Two upright steel masts on a turning neck hold springs that carry the head. The springs pull the masts forward. A tie is wanted from the masts back to the neck's upright turning shaft.

- Datum: the axis of the shaft, which is 30 mm steel; x points forward.
- The masts are 6 mm plates, 66 mm apart between inner faces and equally far from the middle. At the tie's level they reach from x = 72 to about x = 135.
- The tie lies level, 170 mm above the plate that the masts stand on.
- Springs and a stalled nod drive together pull it forward with up to 2.3 kN. The nod drive's share, 1.3 kN, comes through the right mast alone, from a rod that pulls with 930 N, 12 mm outside that mast.
- The three turn as one; nothing moves between them.
- Made 30 times a year, for a shop that welds.

The load is a pull in one plane, stronger on the right, so a flat plate between the masts is the shortest path for it. It is 66 mm wide in front and fits between their inner faces, with its edges welded along 43 mm of each. Toward the shaft it tapers to 48 mm, and a 30.2 mm hole slides over the shaft before welding.

The weakest section is across that hole: about 23 mm of width remains, and 2,300 N / (23 x 6 mm) = 17 MPa. The nod drive's 1,300 N comes through the right mast, 36 mm from the middle, and its rod's 930 N, 15 mm further out, twists that mast. Both bend the plate in its plane: (1,300 x 36 + 930 x 15) N mm / 2,320 mm3 = 26 MPa more. That makes 43 MPa, where S235 yields at 235 MPa. Beside the second hole, 36 mm in diameter, 30 mm remains and the stress is 13 MPa from the pull and 17 MPa from the bending, 30 MPa in all. Thinner plate would carry the pull, but 6 mm matches the masts, so the welds join equal thicknesses.

S235 plate is laser-cut, which gives outline and both holes in one step with nothing to finish.

The model, in CadQuery:

```python
"""Yoke bridge. Ties the masts back to the shaft, so that the head's moment does not bend the yoke plate."""

import cadquery as cq

NECK_TUBE = (40, 2)
THICK = 6
LARGE_OUT = 19


def both_sides(half):
    """An outline that is symmetric about x, from its half at +y."""
    return [*half, *[(x, -y) for x, y in reversed(half)]]


MAST_Y = NECK_TUBE[0] / 2 + LARGE_OUT - THICK
outline = both_sides([(125, MAST_Y), (60, MAST_Y), (-25, 24)])
thickness = THICK
holes = [((0, 0), 30.2), ((72, 0), 36)]
radius = 10

part = (
    cq.Workplane("XY")
    .polyline(outline)
    .close()
    .extrude(thickness)
    .edges("|Z")
    .fillet(radius)
    .faces(">Z")
    .workplane(origin=(0, 0, 0))
)
for centre, d in holes:
    part = part.pushPoints([centre]).hole(d)

result = part
```
